The tail of a window cleaning robot swings on two pins, one at each side. Design the piece that carries a pin on the robot's body; the same piece should serve both sides, 120 a year.

From the pin's axis: the body's sheet-metal bracket offers a flat underside 6.5 above it, with 5.5 holes 34 and 58 in front. The underside runs from 25.5 to 66.5 in front. The pin is 10 in diameter and runs in a plastic bush of 12 outside, 9 long under a flange of 1 thickness. The tail's fork is 11.7 wide at the tighter side and must take this piece with the bush's flange. It is closed 15 behind the axis and 18 above it.

A push rod moves the tail and loads the two hinges together with up to 710 N, fore and aft. The tail swings 25°. Rain and wash water reach everything.

Each hinge takes about 355 N, which is modest, so the shape follows the fork and the screws.

The fork leaves 11.7, less 1 for the bush's flange. A 10 mm plate fits with 0.7 of play. The whole profile can then be milled from 7075 plate, with the bush's seat reamed and the threads tapped in a jig, and the piece anodised. A laser would leave fine cracks in this alloy's edge, and a slant on the face that meets the bracket.

Round the pin the lug has a radius of 11, so 5 mm of metal surrounds the bush. The load on it is 355 / (12 × 9) = 3.3 MPa.

The flat top meets the bracket, and two M5 threads enter it from above, 9.5 deep. The plate's 10 mm leaves 2.5 beside each thread. The body is 17.5 deep there, so the tap drill ends almost 5 above the lower edge and the holes stay blind to spray.

The profile is symmetric through its thickness, so one piece fits left and right.

The part in OpenSCAD (millimetres):

```openscad
// Hinge lug. The pin's axis runs along x at y = -392, z = 96; y points forward, z up, and x = 0 is the middle of the plate.

$fn = 96;
eps = 0.01;

HINGE_Y = -392;
HINGE_Z = 96;
PITCH = 0.8;
TAP_DRILL = 4.2;
DRILL_POINT = 140;
SHEET = 1.5;
CHASSIS_LOW = 104;
BRACKET_TOP = CHASSIS_LOW;
LUG_T = 10;
LUG_R = 11;
LUG_HOLES_Y = [-334, -358];
BUSH_D = 12;

// Points of the arc that rounds the corner here = [x, y, radius] of an anticlockwise outline.
function rounded(before, here, after) =
    let (
        p = [here[0], here[1]],
        u = p - [before[0], before[1]],
        v = [after[0], after[1]] - p,
        a = u / norm(u),
        turn = atan2(u[0] * v[1] - u[1] * v[0], u * v),
        side = sign(turn),
        radius = here[2],
        run = radius * abs(tan(turn / 2)),
        centre = p - a * run + side * radius * [-a[1], a[0]],
        start = atan2(a[1], a[0]) - side * 90,
        steps = ceil(abs(turn) / 360 * $fn)
    )
    [for (i = [0 : steps])
        let (angle = start + turn * i / steps)
        centre + radius * [cos(angle), sin(angle)]];

// A face from corners [x, y, radius], anticlockwise.
module outline(corners) {
    n = len(corners);
    polygon([
        for (i = [0 : n - 1])
            each rounded(corners[(i + n - 1) % n], corners[i], corners[(i + 1) % n])
    ]);
}

// Sketches in (y, z), extruded along x.
module across(thickness) {
    rotate([90, 0, 90])
        linear_extrude(thickness, center = true)
            children();
}

// Blind tapped hole downward from z = 0. The tap drill goes three pitches further.
module tapped(thread, depth) {
    drill_depth = depth + 3 * PITCH;
    tip = drill_depth + TAP_DRILL / 2 / tan(DRILL_POINT / 2);
    rotate_extrude()
        polygon([
            [0, eps],
            [0, -tip],
            [TAP_DRILL / 2, -drill_depth],
            [TAP_DRILL / 2, -depth],
            [thread / 2, -depth],
            [thread / 2, eps]
        ]);
}

BRACKET_LOW = BRACKET_TOP - SHEET;
LUG_FRONT = LUG_HOLES_Y[0] + 7;
LUG_LOW = HINGE_Z - LUG_R;
LUG_THREAD = 9.5;
LUG_PLAN = [
    [HINGE_Y - LUG_R, LUG_LOW, LUG_R],
    [LUG_FRONT, LUG_LOW, 5],
    [LUG_FRONT, BRACKET_LOW, 1],
    [HINGE_Y + 16, BRACKET_LOW, 4],
    [HINGE_Y + 6, HINGE_Z + LUG_R, 8],
    [HINGE_Y - LUG_R, HINGE_Z + LUG_R, LUG_R]
];

module lug() {
    difference() {
        across(LUG_T) outline(LUG_PLAN);
        across(2 * LUG_T) translate([HINGE_Y, HINGE_Z]) circle(d = BUSH_D);
        for (y = LUG_HOLES_Y)
            translate([0, y, BRACKET_LOW]) tapped(5, LUG_THREAD);
    }
}

lug();
```
